Two angular contact bearings, 50 mm bore, 80 mm outside and 16 mm wide, carry a bevel pinion in a robot's wrist. Their outer rings rest against housing shoulders 134 mm apart. A nut on the pinion's shank pulls the inner rings toward each other, and your part, between them, decides how much preload they get.

The shank is 50.01 mm thick there. The inner rings' end faces may be touched up to 60 mm diameter, and the housing's bore between the seats is 73 mm. Gear thrust reaches about 4 kN, and the pinion turns at up to 1,420 rpm, in both directions, in grease. Each wrist is set individually. 300 a year.

Only the length has to be exact, so the part is a plain tube. A stock size of 57.15 x 50.8 mm slides over the shank with 0.4 mm a side and stays inside the 60 mm that the rings allow. Its 538 mm² carries 4 kN at 7 MPa, so even a nut force several times as high is no problem for the strength of C45. It does shorten the tube, though, by about 0.005 mm for every 4 kN, and that adds preload. The nut must therefore always get the same torque, and the preload is checked with the nut tight.

It is sawn long and then ground on both ends to a nominal 134 mm, the distance between the housing's shoulders. Taking a little more off lets the nut draw the inner rings closer and raises the preload. Each spacer can so be matched to its own housing and bearings. The ends must be parallel, or the nut would tilt the rings. Turning the outside or the bore would add nothing, since neither locates anything.

The part in build123d (millimetres):

```python
"""Bearing spacer. Ground to the length that preloads the bevel pinion's bearings when the nut is tight."""

import math
from collections import namedtuple
from build123d import *

Bearing = namedtuple("Bearing", "name bore outside width grams")


def lift(z, turn=0):
    return Pos(0, 0, z) * Rot(0, 0, turn)


PINION_BEARING = Bearing("angular contact ball bearing 7010-2RS", 50, 80, 16, 260)
CARTRIDGE_FRONT = -84
NUT_AT = -250


def outline(points):
    """A face through corners (x, y) or (x, y, radius)."""
    ends = []
    for before, corner, after in zip(points[-1:] + points[:-1], points, points[1:] + points[:1]):
        at, r = Vector(*corner[:2]), corner[2] if len(corner) > 2 else 0
        back, on = (Vector(*before[:2]) - at).normalized(), (Vector(*after[:2]) - at).normalized()
        half = math.acos(max(-1, min(1, back.dot(on)))) / 2
        ends.append((at + back * (r / math.tan(half)), at + (back + on).normalized() * (r / math.sin(half) - r), at + on * (r / math.tan(half))) if r else (at, None, at))
    edges = []
    for (start, middle, end), following in zip(ends, ends[1:] + ends[:1]):
        edges += [Edge.make_three_point_arc(start, middle, end)] if middle is not None else []
        edges += [Edge.make_line(end, following[0])] if (end - following[0]).length > 1e-6 else []
    return Face(Wire(edges))


def disc(d, at=(0, 0)):
    return Face(Wire.make_circle(d / 2, Plane((*at, 0))))


ADD = Mode.ADD
CUT = Mode.SUBTRACT


def revolved(section, at=Pos()):
    return at * Solid.revolve(Plane.XZ * outline(list(section)), 360, Axis.Z)


def pad(face, start, end, at=Pos(), mode=ADD):
    """Extrudes a sketch along the z axis of at."""
    extrude(at * lift(start) * face, end - start, dir=Plane(at).z_dir, mode=mode)


def drill(groups):
    tools = []
    for h in groups:
        top = [(h.sink_d / 2, 0), (h.sink_d / 2, -h.sink), (h.d / 2, -h.sink)] if h.sink else [(h.d / 2, 0)]
        tool = revolved([(0, 0), *top, (h.d / 2, -h.depth - h.through), (0, -h.depth - h.through)])
        tools += [at * tool for at in h.at]
    if tools:
        add(tools, mode=CUT)


FRONT_RACE, REAR_RACE = CARTRIDGE_FRONT - PINION_BEARING.width, NUT_AT + PINION_BEARING.width
SPACER_TUBE, SPACER_GAP = (57.15, 50.8), FRONT_RACE - REAR_RACE
face = disc(SPACER_TUBE[0])
thickness = SPACER_GAP
windows = [disc(SPACER_TUBE[1])]
holes = ()

with BuildPart() as piece:
    pad(face, 0, thickness)
    for window in windows:
        pad(window, 0, thickness, mode=CUT)
    drill(holes)

result = piece.part
```
